On the nose of a robotic mower's orange cover lies a glossy, darker accent panel; 20,000 are needed a year. It sits in a recess 1.4 mm deep and must finish flush with the curved surface around it. With x rearward from the drive axle and z up from the ground, the recess runs from x −182, where it is 118 mm wide, to x −94, where it is 98 mm wide, and the surface climbs from about z 188 to z 234 along its centreline. No screw may show or pierce the cover. It carries no load of its own, but it gets sun, rain and the odd branch.

With no screws allowed, the panel is bonded, and its thickness follows from the recess: 1.2 mm leaves 0.2 mm for the adhesive. Both of its faces run parallel to the cover's surface, so that the film stays even and the top comes out flush.

I mould it in tinted polycarbonate of a UV-stabilised grade, since plain PC yellows, dulls and turns brittle in the sun. The colour lies in the material, a polished cavity gives the gloss without paint, and PC is tough enough at 1.2 mm for a branch.

It starts at x −173, behind the recess's front edge. That open strip gives room to what is left of the fan gate on the panel's front edge, which would otherwise have to be trimmed flush. The sides taper with the recess and have 1° of draft. A fine crease, 0.3 mm deep, crosses the panel at x −116.

CAD program (CadQuery, mm):

```python
"""Hood panel."""

import math
import cadquery as cq
from cadquery import Vector


def slope(degrees):
    return math.tan(math.radians(degrees))


AXLE_Z = 105
TOP = 257
SKIN_FOOT = 115
SKIN = [
    (-194, 0, 181, 3, 12, 10, 45, 0, 2.6),
    (-191, 63, 182, 3, 12, 10, 47, 24, 2.6),
    (-179, 128, 184, 4, 12, 10, 52, 47, 2.5),
    (-159, 175, 186, 4, 12, 10, 60, 63, 2.4),
    (-132, 202, 189, 3, 11, 9, 69, 72, 2.2),
    (-100, 208, 196, 2.5, 10, 8, 80, 78, 2.2),
    (-50, 208, 208, 2, 10, 7, 94, 83, 2.2),
    (0, 209, 218, 2, 10, 7, 111, 87, 2.4),
    (50, 209, 222, 2, 10, 7, 133, 90, 2.6),
    (100, 207, 222, 3, 14, 10, 160, 93, 2.6),
    (150, 204, 225, 6, 30, 16, 192, 96, 2.5),
    (220, 201, 230, 9, 36, 17, 242, 99, 2.5),
    (290, 195, 231, 14, 34, 16, 298, 102, 2.3),
    (352, 181, 233, 19, 30, 15, 358, 107, 1.8),
    (407, 147, 233, 21, 24, 15, 389, 99, 1.6),
    (433, 76, 233, 18, 20, 15, 395, 52, 1.6),
    (438, 0, 233, 17, 20, 15, 396, 0, 1.6)]
HUMP_R, HUMP_Y, HUMP_FADE, HUMP_BLEND, HUMP_X = 149, 196, 0.004, 14, 4
HOOD_X0 = -173
HOOD_X1 = -94
HOOD_W0 = 58
HOOD_W1 = 49
HOOD_T = 1.2
HOOD_CREASE = -116


def both(half):
    """Corners of a whole outline, anticlockwise, from those of its half at +y, nose to tail."""
    return [(x, -y, r) for x, y, r in half] + [c for c in half[::-1] if c[1]]


def outline(corners, z=0, grow=0):
    """A wire through convex corners (x, y, radius), anticlockwise, moved outward by grow."""
    spots, arcs = [Vector(x, y, z) for x, y, _ in corners], []
    for k, spot in enumerate(spots):
        a, b = (spot - spots[k - 1]).normalized(), (spots[(k + 1) % len(spots)] - spot).normalized()
        turn = math.atan2(a.cross(b).z, a.dot(b))
        out = Vector(a.y + b.y, -a.x - b.x, 0).normalized()
        spot = spot + out * (grow / math.cos(turn / 2))
        r = corners[k][2] + grow
        run = r * math.tan(turn / 2)
        arcs.append((spot - a * run, spot - out * (r / math.cos(turn / 2) - r), spot + b * run))
    edges = []
    for k, arc in enumerate(arcs):
        edges.append(cq.Edge.makeLine(arcs[k - 1][2], arc[0]))
        edges.append(cq.Edge.makeThreePointArc(*arc))
    return cq.Wire.assembleEdges(edges)


def block(corners, z0, z1, draft=1.0):
    """An outline at z0, drawn to z1 and narrowing by its draft."""
    ends = [outline(corners, z0), outline(corners, z1, -(z1 - z0) * slope(draft))]
    return cq.Workplane(obj=cq.Solid.makeLoft(ends, True))


def blend(four, u):
    weights = ((1 - u) ** 3, 3 * u ** 3 - 6 * u * u + 4, -3 * u ** 3 + 3 * u * u + 3 * u + 1, u ** 3)
    return [sum(w * v for w, v in zip(weights, column)) / 6 for column in zip(*four)]


def station(rows, t, ys=(1,)):
    """The fair curve drawn by a table's rows, its control points, at t; the table is mirrored past its ends."""
    last = len(rows) - 1
    k = math.floor(t)

    def row(i):
        if 0 <= i <= last:
            return rows[i]
        return [-v if j in ys else v for j, v in enumerate(rows[-i if i < 0 else 2 * last - i])]

    return blend([row(i) for i in range(k - 1, k + 3)], t - k)


def outward(rows, t):
    a, b = station(rows, t - 0.01), station(rows, t + 0.01)
    return Vector(a[1] - b[1], b[0] - a[0], 0).normalized()


def steps(a, b, count):
    return [a + (b - a) * k / count for k in range(count + 1)]


def wall_point(t, z, depth=0):
    x, y, shoulder, lean = station(SKIN, t)[:4]
    return Vector(x, y, z) + outward(SKIN, t) * (slope(lean) * (shoulder - z) - depth * math.hypot(1, slope(lean)))


def humped(x, y, z):
    """The roof's height, blended into the hump over the drive wheel."""
    r, x = max(HUMP_R - HUMP_FADE * max(0, HUMP_Y - y) ** 2, 0), abs(x - HUMP_X)
    near = min(x, 0.8 * r)
    hump = AXLE_Z + math.sqrt(r * r - near * near) - (x - near) * 4 / 3
    return max(z, hump) + max(HUMP_BLEND - abs(z - hump), 0) ** 3 / (6 * HUMP_BLEND ** 2)


def meridian(t):
    """Points of the skin at t, from the crown over the shoulder down to its foot."""
    x, y, shoulder, _, on_roof, on_wall, cx, cy, full = station(SKIN, t, (1, 7))

    def roof(s):
        u, v = cx + (x - cx) * s, cy + (y - cy) * s
        return Vector(u, v, humped(u, abs(v), TOP - (TOP - shoulder) * (0.16 * s + 0.84 * s ** full)))

    edge, corner = 1 - on_roof / math.hypot(x - cx, y - cy), roof(1).z
    net = [roof(edge * s) for s in (0, 0.15, 0.3, 0.45, 0.59, 0.72, 0.83, 0.93, 1)] + [wall_point(t, corner)]
    net += [wall_point(t, corner - on_wall - (corner - on_wall - SKIN_FOOT) * s) for s in (0, 0.12, 0.35, 0.65, 1)]
    net = [p.toTuple() for p in (net[0] * 2 - net[1], *net, net[-1] * 2 - net[-2])]
    return [Vector(*blend(net[k:k + 4], u)) for k in range(len(net) - 3) for u in (0, 0.5)] + [Vector(*net[-2])]


def skin(depth=0):
    """The body's outside as one solid, or what lies depth inside it."""
    lines = []
    for t in steps(0, len(SKIN) - 1, 64):
        line, before, after = meridian(t), meridian(t - 0.02), meridian(t + 0.02)
        down = [line[min(k + 1, len(line) - 1)] - line[max(k - 1, 0)] for k in range(len(line))]
        line = [p - (b - a).cross(d).normalized() * depth for p, a, b, d in zip(line, before, after, down)]
        lines.append([Vector(line[0].x, line[0].y, TOP - depth), *line[1:-1], wall_point(t, SKIN_FOOT - depth, depth)])
    rings = []
    for half in zip(*lines):
        ways = [Vector(0, half[1].y, 0), Vector(0, -half[-2].y, 0)]
        edge = cq.Edge.makeSpline(list(half), tangents=ways, parameters=list(range(len(half))), scale=False)
        rings.append(cq.Wire.assembleEdges([edge, edge.mirror("XZ")]))
    return cq.Workplane(obj=cq.Solid.makeLoft(rings))


HOOD = both([(HOOD_X0, 0, 300), (HOOD_X0 + 4, HOOD_W0, 3), (HOOD_X1, HOOD_W1, 8)])

body = skin()
panel = block(HOOD, 175, TOP, draft=1).intersect(body).cut(skin(HOOD_T))

# crease across it
widen = 2 * 40 * slope(1)
crease = (
    cq.Workplane("XY", origin=(HOOD_CREASE, 0, 205))
    .rect(0.6, 2 * HOOD_W0)
    .workplane(offset=40)
    .rect(0.6 + widen, 2 * HOOD_W0 + widen)
    .loft(ruled=True)
    .cut(body.translate((0, 0, -0.3)))
)

result = panel.cut(crease)
```
